The rear axle of a minibus is a cast gear case with a square tube bolted to each side. This part joins the tube to the case.

Datum: axle centreline, angles from the horizontal.
- Case: machined face 253 across, locating bore 100.00 mm, and eight M16 threads on a 216 mm circle at 20, 55, 125, 160, 200, 235, 305 and 340 degrees. Bolts are class 10.9.
- Tube: weldable steel, 100 x 100 x 12, sides level and upright, centred.
- A drive shaft measuring 44 mm over its corners turns inside.
- Vertical bending at the joint: 23 kN at a lever of 390 mm, which is 9.0 kN m. Allow 2.5 times that in potholes.
- Oil, spray and salt.
- Number needed: 100 a year.

The top and bottom bolts take most of the bending. With the bolts' heights of 88.5 and 36.9 mm, 9.0 kN m puts 21.7 kN on each outer one, and 54 kN in a pothole. A tightened M16 of class 10.9 holds about 110 kN, so the joint stays shut.

Those bolts pull 38.5 mm above the tube's face. Two of them bend the plate with 1.67 kN m across 229 mm; at 25 mm thick that is 70 MPa, or 175 in a pothole. S355 carries this and welds to the tube.

Turning makes the face and the spigot true to each other. The weld to the tube would draw them out of true again, so both keep 2 mm of stock until the tube is on, and the last cut then brings them to the program's sizes. The spigot is 99.92 mm across and 6 long, which leaves 0.08 mm in the bore. The outside is 250 mm, just inside the case's face, and the 60 mm bore leaves 8 mm round the shaft. Eight 17.5 mm holes are drilled afterwards. The bolt heads clear the tube by at least 24 mm, which leaves room for the weld.

CAD program (build123d, mm):

```python
"""Tube flange. z runs along the axle, from the case's face toward the tube; x is level."""

import math
from build123d import *

FLANGE_T = 25
FLANGE_CIRCLE = 216


def ring_of(circle, count, start=0):
    return [(circle / 2 * math.cos(a), circle / 2 * math.sin(a)) for a in (math.radians(start + 360 * k / count) for k in range(count))]


def rod(d, start, end):
    way = Vector(end) - Vector(start)
    return Solid.make_cylinder(d / 2, way.length, Plane(start, z_dir=way))


def bores(d, points, z0, z1):
    return [rod(d, (*p, z0), (*p, z1)) for p in points]


def rounded_path(points, radii):
    """Edges through the points, with a radius at each inner corner."""
    points = [Vector(p) for p in points]
    radii = radii if isinstance(radii, list) else [radii] * (len(points) - 2)
    edges, last = [], points[0]
    for before, corner, after, r in zip(points, points[1:], points[2:], radii):
        u, v = (before - corner).normalized(), (after - corner).normalized()
        half = math.radians(u.get_angle(v)) / 2
        a, b = corner + u * (r / math.tan(half)), corner + v * (r / math.tan(half))
        edges.append(Edge.make_line(last, a))
        if r:
            edges.append(Edge.make_three_point_arc(a, corner + (u + v).normalized() * (r / math.sin(half) - r), b))
        last = b
    return edges + [Edge.make_line(last, points[-1])]


def outline(points, radii=0):
    """A closed flat face; the first and the last corner are sharp."""
    face = Face(Wire(rounded_path(points, radii) + [Edge.make_line(points[-1], points[0])]))
    return face if face.normal_at().Z > 0 else -face


FLANGE_SCREWS = [p for a in (20, 55, 125, 160) for p in ring_of(FLANGE_CIRCLE, 2, a)]
SPIGOT = 99.92
FLANGE_OUTER = [(SPIGOT - 2, -6), (SPIGOT, -5), (SPIGOT, 0), (250, 0), (250, FLANGE_T - 1), (248, FLANGE_T)]
FLANGE_INNER = [(60, -6), (60, FLANGE_T)]
outer = FLANGE_OUTER
inner = FLANGE_INNER
cuts = bores(17.5, FLANGE_SCREWS, -1, FLANGE_T + 1)
blends = None

points = [*outer, *reversed(inner or [(0, outer[0][1]), (0, outer[-1][1])])]
with BuildPart() as part:
    with BuildSketch(Plane.XZ):
        add(outline([(d / 2, z) for d, z in points], [(blends or {}).get(p, 0) for p in points[1:-1]]))
    revolve(axis=Axis.Z)
    for cut in cuts:
        add(cut, mode=Mode.SUBTRACT)

result = part.part
```
